This cover closes the left side of an extracted pump cabinet and comes off for service with a screwdriver. Yearly need: 1,000.

Datum: x inward from the posts' outer faces, y forward from the rear panel's outer face, z up from the deck.
- M5 threads in the posts at y = 16, 373 and 726, z = 32 and 371. The posts cover y = 8 to 48, 365 to 405 and 715 to 745.
- The deck's edge is at x = 4. Pads on the deck, 6 mm high, start at x = 11.5.
- From z = 280 up, a rail runs along the cover with its web at x = 4. Its rear end turns in at y = 1.5. Two foam strips, 300 x 9 x 6 mm, are glued into the cover at z = 400 and close the gap to the web.
- The rear panel, 1.5 mm thick, reaches out to x = -1.5 between z = 40 and 283; the cover must pass behind it there. Higher up it may run to y = 0.
- Below z = 40 the rear corner is open as far as a plate whose edge is at x = 37.5. Close it.
- The front cover starts at y = 745, and the top cover's upper face is at z = 418.
- A snap-in pull needs an opening of 110 x 36 mm with 4 mm corners.
- The cover is painted, and is earthed through its screws.

A large flat cover at 1,000 a year suits laser cutting and a press brake; a press tool wouldn't pay. I use 1.5 mm DC01, which makes the cover about 3.7 kg, light enough for one hand on the pull.

Six 5.5 mm holes take the screws. Their seats are masked before painting, so that the screws earth the cover. Between the posts the lower edge is free, so each span gets a flange 300 mm long and 12 mm wide. The flanges stiffen the sheet and cover the 4 mm gap to the deck's edge.

At the rear, the sheet turns in by 10 mm behind the panel, up to z = 279, which is 1 mm below the rail. At the bottom this return widens to 37 mm from the outer face, 2 mm short of the plate, to close the corner. Its lower inner corner is square, so that it is 37 mm wide right down to z = 0: a 14 x 14 mm chamfer there would leave a gap of up to 16 mm beside the plate. Above z = 283.5 the sheet runs straight to y = 0.

The opening for the pull is centred at y = 290, z = 237. In the middle of the cover it would meet the post at y = 365 to 405.

The part in CadQuery (millimetres):

```python
"""Side cover left."""

import cadquery as cq

HALF_WIDTH = 195
DECK_Z = 108
FRONT_Y = 745
SKIN_T = 1.5
EDGE_BREAK = 0.2  # the panels' cut edges are brushed before coating
SHORT_EDGE = 15
POST_X = HALF_WIDTH - SKIN_T
UPRIGHT_W = 40
UPRIGHT_Y = (28, 385)
FRONT_POST_Y = 726
SIDE_SCREW_Z, SIDE_SCREW_OFFSET = (140, 479), -12
SIDE_TOP_Z, RETURN_X, RETURN_TOP_Z, RETURN_FOOT_Z, RETURN_W = 523, -158, 387, 160, 10
HANDLE_AT, HANDLE_CUT = (290, 345), (110, 36)
BAY_Y, BAY_L, SIDE_FLANGE_W = (sum(UPRIGHT_Y) / 2, 560), 300, 12  # the flanges' centres, length and width; they lie in the free spans between the posts
PANEL_STEP_Z = 391
CLEAR = {3: 3.4, 4: 4.5, 5: 5.5, 6: 6.6, 8: 9, 10: 11, 12: 13.5, 16: 18}

SIDE_SCREWS = [(y, z) for y in (*(y + SIDE_SCREW_OFFSET for y in UPRIGHT_Y), FRONT_POST_Y) for z in SIDE_SCREW_Z]

x, inner, bend = -HALF_WIDTH, -POST_X, 2 * SKIN_T


def folded(workplane, height, width):
    """The profile of a bent sheet, with its outer sharp corner at the workplane's origin."""
    return (
        workplane.moveTo(0, height)
        .lineTo(0, bend)
        .tangentArcPoint((bend, 0), relative=False)
        .lineTo(width, 0)
        .lineTo(width, SKIN_T)
        .lineTo(bend, SKIN_T)
        .tangentArcPoint((SKIN_T, bend), relative=False)
        .lineTo(SKIN_T, height)
        .close()
    )


# the skin, with bend relief along the deck
relief_start = BAY_Y[0] - BAY_L / 2 - bend
relief_end = BAY_Y[1] + BAY_L / 2 + bend
relief_z = DECK_Z + bend + 1
cover = (
    cq.Workplane("YZ", origin=(x, 0, 0))
    .polyline([
        (0, SIDE_TOP_Z),
        (FRONT_Y, SIDE_TOP_Z),
        (FRONT_Y, DECK_Z),
        (relief_end, DECK_Z),
        (relief_end, relief_z),
        (relief_start, relief_z),
        (relief_start, DECK_Z),
        (SKIN_T + bend, DECK_Z),
        (SKIN_T + bend, PANEL_STEP_Z + 0.5),
        (0, PANEL_STEP_Z + 0.5),
    ])
    .close()
    .extrude(SKIN_T)
)

# a return tucks behind the rear panel and widens to close the lower corner, square down to the deck
rear_return = folded(
    cq.Workplane("XY", origin=(x, SKIN_T, DECK_Z)), UPRIGHT_W - SKIN_T, RETURN_W
).extrude(RETURN_TOP_Z - DECK_Z)
corner = (
    cq.Workplane("XZ", origin=(0, 2 * SKIN_T, 0))
    .polyline([
        (x + bend, DECK_Z),
        (RETURN_X, DECK_Z),
        (RETURN_X, RETURN_FOOT_Z),
        (x + bend, RETURN_FOOT_Z),
    ])
    .close()
    .extrude(SKIN_T)
)
cover = cover.union(rear_return).union(corner)

for y in BAY_Y:  # a flange stiffens each span and stands on the deck
    flange = folded(
        cq.Workplane("XZ", origin=(x, y, DECK_Z)), SIDE_FLANGE_W, SIDE_FLANGE_W
    ).extrude(BAY_L / 2, both=True)
    cover = cover.union(flange)

# break the long cut edges on both faces, leaving out the bend lines
bend_lines = cover.faces("%CYLINDER").edges().vals()
cover = (
    cover.edges()
    .filter(lambda e: e.Length() > SHORT_EDGE and not any(e.isSame(line) for line in bend_lines))
    .chamfer(EDGE_BREAK)
)

screws = (
    cq.Workplane("YZ", origin=(x, 0, 0))
    .pushPoints(SIDE_SCREWS)
    .circle(CLEAR[5] / 2)
    .extrude(inner - x)
)
handle = (  # left square for the handle's latches
    cq.Workplane("YZ", origin=(x, *HANDLE_AT))
    .rect(*HANDLE_CUT)
    .extrude(inner - x)
    .edges("|X")
    .fillet(4)
)
cover = cover.cut(screws).cut(handle)

# the piece's origin lies at the skin's outer face, on the deck
result = cover.translate((-x, 0, -DECK_Z))
```
